Inside the torso of a small camera figure, one part must hold the bearing and the motor of the turning head. Datum: the turning axis, y ahead, z from the ground.

- Bearing: 24 mm outside, 5 high, underside at z 106. A ring is screwed down over it at z 111, with three screws on a 17.5 radius at 90°, 210° and 330°.
- Motor below, shaft up on the axis: the ears' top faces at x ±15.5, y 8, z 87.
- Torso front: a 2.2 mm slot at z 104 to 106, from y 31.5 forward; screw bosses at x ±21.5, y 10, z 100.5, driven from behind.
- Torso rear, slid on last from behind: 2.1 mm slots at z 104, beyond x ±23, y −5 to −16.
- A 3.6 mm cable sleeve passes, running along x, at x 8, y −26, z 101 and must be held.
- A hand on the head puts 1 N m on the bearing in any direction. The head mustn't sag backward.
- Screws are thread-forming, 2.2 mm; those of the ring and the motor are 6.5 mm long.
- 60,000 a year.

I start from the bearing seat and reach out to the torso on all sides. The part is an ABS moulding, a 2 mm plate at z 104 with 1.2 mm ribs from the seat toward the front supports.

A tongue enters the front slot and two forks take the screws. Two wings lie in the rear slots, so the head is carried behind its axis too. Between tongue and wings there are about 44 mm, and 1 N m becomes 1000 / 44 = 23 N at each.

A moulded bore alone won't hold a bearing tightly every time. The seat is therefore 24.2 mm with eight small ribs that each overlap the bearing by 0.1 mm and crush as it goes in.

The motor hangs on two 17 mm posts, gusseted in two directions and cored from both ends to avoid thick plastic. The forks are open at the bottom. Two ribs 3.4 mm apart grip the cable sleeve.

The part in build123d (millimetres):

```python
"""Pan carrier."""

import math
from build123d import *

X, Y, Z = Vector(1, 0, 0), Vector(0, 1, 0), Vector(0, 0, 1)
SIDES = (1, -1)
WALL = 2.0
PACK_WALL = 1.8
SKIN_DRAFT, DRAFT = 2.0, 0.6  # on the outside of the bearing's seat, and on bosses and ribs
PLAY = 0.2
LEAD_IN = 0.4
RIB = 1.2
SHORT_SCREW = 6.5
PILOT = 1.75
CLEAR = 2.5
BOSS = 4.4
SHAFT_OFFSET = 8
EAR_PITCH = 31
PAN_MOTOR_Z = 87
BEARING_D = 24
BEARING_WIDE = 5
PLATE_Z, PLATE_THICK, SEAT_BORE = 104, 2, 21
PLATE_OUTLINE = [(25.5, 5, 2), (25.5, 17, 3), (9, 24, 3), (9, 35.5, 2)]  # right half
PLATE_RIBS = [((6.5, 9), (6.5, 30)), ((8, 10.5), (24.5, 10.5))]  # from the bearing's seat to tongue and fork
WING_X, WING_Y, WING_WIDE, WING_CORNER = PLATE_OUTLINE[0][0], -11, 8, 2  # two wings that lie in the torso's rear
GUSSETS_WIDE, FORK_WIDE, FORK_X, FORK_Y, FORK_Z = (2.5, 5), 7.6, 21.5, 8, 100.5
CLIP_AT, CLIP_LONG = (8, -26.2, 101), 3
CRUSH_RIBS = 8
CRUSH_RIB_D = 1.0
CRUSH_RIB_HIGH = 2.9
CRUSH = 0.1
RING_D = 42
RING_SCREW_R = 17.5
RING_ANGLES = (90, 210, 330)
PAN_POSTS = [Vector(side * EAR_PITCH / 2, SHAFT_OFFSET, PAN_MOTOR_Z) for side in SIDES]
BEARING_Z = PLATE_Z + PLATE_THICK
RING_Z = BEARING_Z + BEARING_WIDE
RING_SCREWS = [(RING_SCREW_R * math.cos(math.radians(a)), RING_SCREW_R * math.sin(math.radians(a))) for a in RING_ANGLES]
LUG_THICK = 2
LOOM_D, LOOM_GRIP = 3.6, 3.4
UP = (Align.CENTER, Align.CENTER, Align.MIN)


def pin(tip, way, d, length, draft=DRAFT):
    """A round boss or core pin, d across at its tip, that widens along way by its draft."""
    plane, root = Plane(Vector(tip), z_dir=way), d / 2 + length * math.tan(math.radians(draft))
    return Solid.make_cone(d / 2, root, length, plane) if draft else Solid.make_cylinder(d / 2, length, plane)


def rib(tip, way, across, wide, thick, length, draft=DRAFT):
    """A rib, wide (along across) by thick at its tip, that widens along way by its draft."""
    across, more = Vector(across).normalized(), length * math.tan(math.radians(draft))
    up = across.cross(way)
    return Solid.make_wedge(wide, length, thick, -more, -more, wide + more, thick + more, Plane(Vector(tip) - across * wide / 2 - up * thick / 2, across, up))


def outline(corners):
    """A sketch through corners (u, v, radius)."""
    with BuildSketch() as sketch:
        with BuildLine():
            Polyline([corner[:2] for corner in corners], close=True)
        make_face()
        for u, v, radius in corners:
            if radius:
                fillet(sketch.vertices().sort_by_distance((u, v, 0))[0], radius)
    return sketch.sketch


def both_sides(corners):
    """The corners of a right half, and their mirror images."""
    return [*corners, *((-u, v, radius) for u, v, radius in reversed(corners))]


FRONT_VIEW = Plane((0, 0, 0), X, -Y)  # u is x, v is z, distances run toward -y


def pilot(mouth, way, deep):
    """The cored hole for a screw."""
    return pin(mouth, way, PILOT, deep, -DRAFT)


clip_x, clip_y, clip_z = CLIP_AT
with BuildPart() as part:
    with BuildSketch(Plane.XY.offset(PLATE_Z)):
        add(outline(both_sides(PLATE_OUTLINE)))
        Circle(RING_D / 2)
        with Locations((0, WING_Y)):
            RectangleRounded(2 * WING_X, WING_WIDE, WING_CORNER)
        with Locations((clip_x, clip_y - LOOM_GRIP / 2 - WALL - PLAY)):
            RectangleRounded(2 * CLIP_LONG + 1, RING_D / 2, 1, align=(Align.CENTER, Align.MIN))
    extrude(amount=PLATE_THICK)
    add(pin((0, 0, RING_Z), -Z, BEARING_D + 2 * PACK_WALL, BEARING_WIDE, SKIN_DRAFT))
    add([pin((x, y, RING_Z), -Z, BOSS, BEARING_WIDE) for x, y in RING_SCREWS])
    for post, side in zip(PAN_POSTS, SIDES):
        for start, end in ([Vector(side * x, y, RING_Z - LEAD_IN) for x, y in line] for line in PLATE_RIBS):
            add(rib((start + end) / 2, -Z, end - start, (end - start).length, RIB, BEARING_WIDE))
        add(pin(post, Z, BOSS, PLATE_Z - post.Z))
        add([rib(post + way * (wide / 2 + BOSS / 4) + Z, Z, way, wide, RIB, PLATE_Z - post.Z - 1) for way, wide in zip((X * side, Y), GUSSETS_WIDE)])
        add(rib((clip_x, clip_y + side * (LOOM_GRIP + WALL) / 2, clip_z - LOOM_D / 2), Z, X, CLIP_LONG, WALL, PLATE_Z - clip_z + LOOM_D / 2))  # clip that grips the loom's sleeve
        add(rib((side * FORK_X, FORK_Y + LUG_THICK / 2, FORK_Z - 3), Z, X, FORK_WIDE, LUG_THICK - 0.06, PLATE_Z - FORK_Z + 3.5, 0.5))  # fork, screwed to the torso's front
        with BuildSketch(FRONT_VIEW.offset(1 - FORK_Y)):
            with Locations((side * FORK_X, FORK_Z - CLEAR)):
                SlotCenterToCenter(2 * CLEAR, CLEAR, rotation=90)
        extrude(amount=-2 * LUG_THICK, mode=Mode.SUBTRACT)
    add([pin((0, 0, BEARING_Z), Z, BEARING_D + PLAY, BEARING_WIDE), pin((0, 0, PLATE_Z), Z, SEAT_BORE, PLATE_THICK, 2)], mode=Mode.SUBTRACT)
    with Locations((0, 0, BEARING_Z)), PolarLocations((BEARING_D + CRUSH_RIB_D) / 2 - CRUSH, CRUSH_RIBS, 20):  # crush ribs take up the moulding's scatter
        Cylinder(CRUSH_RIB_D / 2, CRUSH_RIB_HIGH, align=UP)
        with Locations((0, 0, CRUSH_RIB_HIGH)):
            Cone(CRUSH_RIB_D / 2, CRUSH_RIB_D / 4, CRUSH_RIB_D, align=UP)
    add([pilot(Vector(x, y, RING_Z), -Z, BEARING_WIDE + 0.8) for x, y in RING_SCREWS], mode=Mode.SUBTRACT)
    for post in PAN_POSTS:  # cored from both ends
        add([pilot(post, Z, SHORT_SCREW), pin(post + Z * SHORT_SCREW, Z, CLEAR - PLAY, BEARING_Z - post.Z - SHORT_SCREW)], mode=Mode.SUBTRACT)

result = part.part
```
